- Fixed track for a pinion that drives a carriage along a row of 14 stations.
- Datums: the front face and middle of a 3 mm steel beam, and the pinion's axis.
- Pinion: module 1, 20 teeth, 20° pressure angle, brass. It runs above the track, its teeth from 1.5 to 9.5 mm in front of the beam.
- The pinion's axis travels from 495 mm left to 549 mm right of the middle.
- Beam: upright slots, 4.5 x 6.5 mm, centred 18 mm below the pinion's axis at 0, ±270 and ±540 mm. They are reached from behind, and the mesh is set in them.
- End plates stand 1,160 mm apart. The carriage plate passes 16 mm in front of the beam.
- Tooth force: 27 N at most, when the carriage is blocked.
- Dry indoor air with some solvent vapour.
- Make 200 a year.

The pinion needs one unbroken row of teeth over 1,044 mm of travel. I make the track in one piece from 10 x 15 mm C45 bar, since a joint would have to keep the tooth pitch. The teeth are cut with a module 1 cutter, and zinc plating keeps off rust.

It has 360 teeth, so it is 360 x π = 1,131 mm long. That leaves 16 mm beyond the pinion's axis at the right-hand end, and about 14 mm to each end plate.

The 10 mm width covers the pinion's 8 mm face with 0.5 mm over in front and 1.5 mm behind. With a form factor of 0.48 the tooth sees 27 / (8 x 1 x 0.48) = 7 MPa, so the steel needs no hardening.

Five M4 threads take screws from behind the beam, which keeps heads out of the carriage's way. They lie 6 mm above the lower edge, with 4.75 mm of steel between hole and tooth roots.

The part in CadQuery (millimetres):

```python
"""Gear rack. x = 0 is the beam's middle, y = 311 its front face (y runs to the rear), and z = 95 the pinion's axis."""

from math import pi, radians, tan
import cadquery as cq

BEAM_Y = 311
MODULE = 1
RACK_TEETH = 360
RACK_L, RACK_W, RACK_H, RACK_Z = RACK_TEETH * pi * MODULE, 10, 15, 85
RACK_FIX = [(x, -8) for x in range(-540, 541, 270)]

half, slope = pi * MODULE / 4, tan(radians(20))
root, tip = half - 1.25 * MODULE * slope, half + MODULE * slope
gap = [(tip, MODULE), (root, -1.25 * MODULE), (-root, -1.25 * MODULE), (-tip, MODULE)]
teeth = [(RACK_L / 2 - (n + 0.5) * pi * MODULE + x, z) for n in range(RACK_TEETH) for x, z in gap]
blank = [
    (-RACK_L / 2, MODULE),
    (-RACK_L / 2, MODULE - RACK_H),
    (RACK_L / 2, MODULE - RACK_H),
    (RACK_L / 2, MODULE),
]

result = (
    cq.Workplane("XZ", origin=(0, BEAM_Y, RACK_Z))
    .polyline(blank + teeth)
    .close()
    .pushPoints(RACK_FIX)
    .circle(4 / 2)
    .extrude(RACK_W)
)
```
